A swivel in the floating cable of a pool robot has a slip ring inside, which must stay dry. Your part closes its housing and guides the turning neck.

Datum: the housing's mouth; plus is into the housing.
- Housing: bore 35.9 mm, with a shoulder at +5.0.
- A collar, 41.3 mm bore, traps your part from outside, its ledge at -2.1.
- The neck is 12 mm across up to -8.9 and 10 mm from +1.8 to +7.8. The slip ring starts at +12.3.
- The neck's barrel surrounds you outside the mouth: inner radius 15 mm, end wall at -21.5, open end at -2.5.

Stocked seals: a lip seal 12 × 22 × 5 and an O-ring 31.5 × 2.65. Cable pull bypasses this part, but the cable's bending tilts the neck. It has to turn at about 0.03 N m, in sun and chlorinated water down to 3 m. One per robot, 20,000 a year.

Low torque and wet running point to acetal, in a UV-stabilised grade, with the bearings moulded into the part itself. Ball bearings would turn more easily still, but they cost money and room, and rust once water gets past the seal.

Two plain bores carry the neck, 12.2 and 10.2 mm across, each 0.1 mm larger in radius than its journal. Their middles lie 16 mm apart, so the bending cable can tilt the neck only slightly. The lip seal sits outside both, in a 22 mm seat with a lead-in, and keeps water and grit off them. One pin of the mould forms seat and bores, so they are concentric.

A 40.8 mm flange, 2 mm thick, is trapped between collar and housing. Behind it the O-ring sits on a step of 31.8 mm. The housing's shoulder forms the other side of its groove, so the moulding has no undercut. The gap of 2.05 mm squeezes the 2.65 mm cord by 23%. The seal's sleeve stops 0.8 mm short of the barrel's end wall.

The model, in OpenSCAD:

```openscad
// Swivel bulkhead. It shuts the housing on an O-ring, and carries the neck's lip seal and both its bearings.
//
// The housing's mouth, the brief's datum, is at z = 74.2 here; +z runs into the housing.

$fn = 96;

LEAST_DRAFT = 0.6;
SEAL_LEAD = 0.8;
NECK_D = [12, 10];
NECK_PLAY = 0.1;
NECK_SEAL = [22, 5];
SEAL_Z = 54.3;
JOURNAL_Z = [65.3, 76, 82];
BULKHEAD_Z = [72.2, 74.2];
GLAND_R = [15.9, 17.95];
GLAND_END = 79.2;
SNAP_R = 20.6;

// A point [radius, z] on the first or second journal of the rotor's neck, with the mould's draft.
function journal(k, z, play = 0) =
    let (true_at = [SEAL_Z + NECK_SEAL[1], JOURNAL_Z[1]][k])
    [NECK_D[k] / 2 + play - (z - true_at) * tan(LEAST_DRAFT), z];

big = NECK_D[0] / 2 + NECK_PLAY;
small = NECK_D[1] / 2 + NECK_PLAY;
first = JOURNAL_Z[0];
second = JOURNAL_Z[1];
last = JOURNAL_Z[2];
z0 = BULKHEAD_Z[0];
z1 = BULKHEAD_Z[1];
step = GLAND_R[0];
bore = GLAND_R[1];
seat = NECK_SEAL[0] / 2;
floor = SEAL_Z + NECK_SEAL[1];
mouth = SEAL_Z - SEAL_LEAD;
end = GLAND_END - 0.2;

rotate_extrude()
    polygon([
        [seat + 0.4, mouth],
        [seat + 2.2, mouth],
        [seat + 2.5, z0],
        [SNAP_R - 0.2, z0],
        [SNAP_R - 0.2, z1],
        [bore - 0.05, z1],
        [bore - 0.05, z1 + 1.3],
        [step + 0.02, z1 + 1.3],
        [step - 0.02, end - 0.5],
        [step - 0.4, end],
        [step - 1.9, end],
        [step - 2.1, z1 + 0.2],
        [seat + 0.3, z1 + 0.2],
        [seat + 0.1, floor + 2.4],
        [big + 2.2, floor + 2.4],
        [small + 2, last],
        journal(1, last, NECK_PLAY),
        journal(1, second, NECK_PLAY),
        [small + 0.6, second - 1],
        [small + 0.8, first + 3],
        journal(0, first + 1, NECK_PLAY),
        journal(0, floor + 0.5, NECK_PLAY),
        [big + 0.5, floor],
        [seat, floor],
        [seat, SEAL_Z]
    ]);
```
